Where two carbon leaves of a prosthetic foot overlap, two M6 bolts clamp them, and their nuts must not dig into the laminate. This part goes between the nuts and the upper leaf. From the middle between the bolts, the bolts stand 12 mm to each side across the foot. The upper leaf is flat there, about 53 mm wide at the bolts, and free for at least 30 mm to front and rear. The nuts measure 10 mm across flats. Heel strike pries the leaves apart with 3 kN on both bolts together, at each step of a 150 kg wearer. It sits under a textile sock inside a foot cover, exposed to sweat. Yearly need: 2,500.

A bare M6 nut bears on a ring of about 44 mm² round its hole, so 1.5 kN would press the carbon with 34 MPa before any tightening force is added. One plate under both nuts, 44 × 20 mm, has about 757 mm² on the leaf and brings the heel's share down to 4 MPa on average. Under the nuts it is more: through 3 mm of plate the load spreads at about 45° to a circle of 16 mm, or 167 mm² round each hole, and 1.5 kN presses that with about 9 MPa, still roughly a quarter of the bare nut's 34 MPa.

I mill it from 7075 plate, 3 mm thick, which is stiff for its weight. Bare aluminium corrodes where it touches carbon in sweat, so I have the plate anodised and sealed all over after the holes are drilled, which coats their walls too. The 44 mm width stays about 4 mm inside each edge of the leaf. The corners are rounded to 8 mm, and the upper edge has a 2 mm chamfer so that it doesn't cut the textile round the foot. The holes are 6.6 mm, a plain clearance for M6. One plate also can't turn while the nuts are tightened.

CAD program (CadQuery, mm):

```python
"""Nut plate. 7075, anodised and sealed all over after drilling, because it lies on carbon."""

import cadquery as cq

SIDES = (-1, 1)

LAP_Y = 12
LAP_HOLE = 6.6
LAP_PLATE = (10, 22, 8)
LAP_BEVEL = 2
NUT_PLATE_T = 3

u, v, r = LAP_PLATE

plate = (
    cq.Workplane("XY")
    .box(2 * u, 2 * v, NUT_PLATE_T, centered=(True, True, False))
    .edges("|Z")
    .fillet(r)
    .faces(">Z")
    .edges()
    .chamfer(LAP_BEVEL)
    .faces(">Z")
    .workplane(origin=(0, 0, NUT_PLATE_T))
    .pushPoints([(0, s * LAP_Y) for s in SIDES])
    .hole(LAP_HOLE)
)

result = plate
```
